We need the fixed upright that a small outdoor crane's mast turns in, 1,000 a year. Heights are from the top of the base plate it is welded to.

- Two press-in slewing bushes: the lower is 80 mm outside and stands from 5 to 35 mm, the upper is 85 mm outside and stands from 203 to 243 mm.
- A loose thrust disk, 73 mm across and 6 mm thick, lies on the plate inside it.
- The spigot between the bushes is up to 80 mm across and runs in grease, fed by an M6 nipple at the front, 40 mm up.
- An M10 lock stud enters from the left at 177 mm. It reaches 17 mm in from the outer face, and its tip must stop 33.3 to 34.5 mm from the axis.
- Above 217 mm, nuts and washers circle at 56 mm radius and must clear.

The mast brings 8.0 kN·m, which puts 39 kN on each bush.

The lock stud settles the outside. Its tip must stop about 34 mm from the axis and it reaches 17 mm in, so the outer face belongs near 51 mm radius. Stock tube of 101.6 mm gives 33.8 mm, and it clears the nuts by 5 mm.

I take S355 tube with a 12.5 mm wall, sawn to 243 mm and bored. The two seats are finished in line after welding, because welding would pull them out of line. Between them the bore is 82 mm, which leaves room for grease and 9.8 mm of wall for the M10 thread.

The lowest 5 mm keep the tube's own 76.6 mm bore. That leaves a ledge under the lower bush and clears the disk. Both seats have a short lead-in for pressing.

At the lower seat the tube has 8.0 kN·m on 63 cm³, or about 126 MPa. The outside is galvanized, with the seats masked.

The model, in FreeCAD:

```python
"""Pedestal."""

import FreeCAD as App
import Part
from FreeCAD import Vector

BASE_T = 12
PEDESTAL_D, PEDESTAL_TOP = 101.6, 255
PEDESTAL_WALL, PEDESTAL_BORE = 12.5, 82  # the tube as bought, and as bored between the bushes
LOCK_Z, NIPPLE_Z = 189, 52
LOCK_THREAD = 10
NIPPLE_THREAD = 6  # DIN 71412 A
DISK_POCKET = 5
UPPER_BUSH, LOWER_BUSH = (80, 85, 40), (75, 80, 30)  # bore, outside and length of the ISO 3547 slewing bushes, in H7 seats
BUSH_LEAD = 0.36


def make_tube(d, wall, length):
    return Part.makeCylinder(d / 2, length).cut(Part.makeCylinder(d / 2 - wall, length))


def pedestal_bore():
    """Radius and height, from the mouth down: upper seat, relief, lower seat."""
    top, upper, lower, relief = PEDESTAL_TOP - BASE_T, UPPER_BUSH[1] / 2, LOWER_BUSH[1] / 2, PEDESTAL_BORE / 2
    step, lead = top - UPPER_BUSH[2], DISK_POCKET + LOWER_BUSH[2]
    return [(upper + BUSH_LEAD, top), (upper, top - 1), (upper, step), (relief, step),
            (relief, lead + (relief - lower) / BUSH_LEAD), (lower, lead), (lower, DISK_POCKET)]


profile = [(0, DISK_POCKET), (0, PEDESTAL_TOP - BASE_T), *pedestal_bore(), (0, DISK_POCKET)]
bore = Part.Face(Part.makePolygon([Vector(r, 0, z) for r, z in profile])).revolve(
    Vector(0, 0, 0), Vector(0, 0, 1), 360
)
lock_hole = Part.makeCylinder(
    LOCK_THREAD / 2, 2 * PEDESTAL_WALL, Vector(-PEDESTAL_D / 2, 0, LOCK_Z - BASE_T), Vector(1, 0, 0)
)
nipple_hole = Part.makeCylinder(
    NIPPLE_THREAD / 2, 2 * PEDESTAL_WALL, Vector(0, -PEDESTAL_D / 2, NIPPLE_Z - BASE_T), Vector(0, 1, 0)
)

pedestal = (
    make_tube(PEDESTAL_D, PEDESTAL_WALL, PEDESTAL_TOP - BASE_T)
    .cut(bore)
    .cut(lock_hole)
    .cut(nipple_hole)
)

result = pedestal
Part.show(result)
```
